In the drive base of an indoor robot, four posts on a 240 x 210 mm rectangle hold a 4 mm deck above a 6 mm bottom plate, 197 mm from face to face. Both plates have a 6.6 mm hole on each post's axis, and above the deck a hexagon post of 17 mm across flats continues the same line up to the robot's cabinet and must be joined through the deck. When the cabinet is blocked the four share a push of 340 N, which bends each by up to 14 N m at its foot, besides 300 N of weight; 240 are needed a year, for dry rooms.

The post is a plain column whose length must match its three fellows, so I saw it from 16 mm round bar in 6061-T6 about 2 mm too long and face both ends in a lathe to 197 mm, the four alike within 0.1 mm. The saw alone would leave the lengths some tenths apart and the ends out of square, and the posts would lean or strain the deck once screwed tight. The outside stays as the bar comes.

Each end gets an M6 thread on the axis, drilled 22 mm deep. The lower one takes a screw through the bottom plate. The upper one takes a stud that passes through the deck into the hexagon post, so one thread joins three pieces.

The weakest section is the tapped end: 16 mm outside with a 6 mm hole has a section modulus of 394 mm³, and 14,000 / 394 = 36 MPa, far below the alloy's yield. The diameter also leaves a 5 mm wall around the thread and a broad face on each plate. Each hole is drilled and tapped in the same chucking that faces its end, which keeps both on the axis without a jig.

The part in build123d (millimetres):

```python
"""Deck post."""

from build123d import *

PLATE_Z = 22
PLATE_T = 6
DECK_Z = 225
POST_D = 16
PLATE_TOP = PLATE_Z + PLATE_T
POST_L = DECK_Z - PLATE_TOP
UP = (0, 0, 1)
DOWN = (0, 0, -1)
LEFT = (-1, 0, 0)
RIGHT = (1, 0, 0)
STANDING, HANGING = (Align.CENTER, Align.CENTER, Align.MIN), (Align.CENTER, Align.CENTER, Align.MAX)
CUT = Mode.SUBTRACT


def at(x=0, y=0, z=0, axis=UP, across=None):
    """A place whose own z points along axis."""
    return Location(Plane((x, y, z), x_dir=across or (UP if axis in (LEFT, RIGHT) else RIGHT), z_dir=axis))


def rod(d, z0, z1, places=((0, 0),), mode=Mode.ADD):
    """Upright cylinders from z0 to z1."""
    with Locations(*[(x, y, min(z0, z1)) for x, y in places]):
        Cylinder(d / 2, abs(z1 - z0), align=STANDING, mode=mode)


def holes(d, depth, points, axis=UP, tip=False):
    """Holes sunk into a face that looks along axis; tip: blind, ending in the drill's point."""
    with Locations(*[at(*p, axis=axis) for p in points]):
        Cylinder(d / 2, depth, align=HANGING, mode=CUT)
        if tip:
            with Locations((0, 0, -depth)):
                Cone(0, d / 2, 0.3 * d, align=HANGING, mode=CUT)


def tapped_ends(d, depth, length, places=((0, 0),)):
    holes(d, depth, [(x, y, length) for x, y in places], UP, tip=True)
    holes(d, depth, [(x, y, 0) for x, y in places], DOWN, tip=True)


TAP_DEPTH = {4: 12, 5: 15, 6: 22}

with BuildPart() as post:
    rod(POST_D, 0, POST_L)
    tapped_ends(6, TAP_DEPTH[6], POST_L)

result = post.part
```
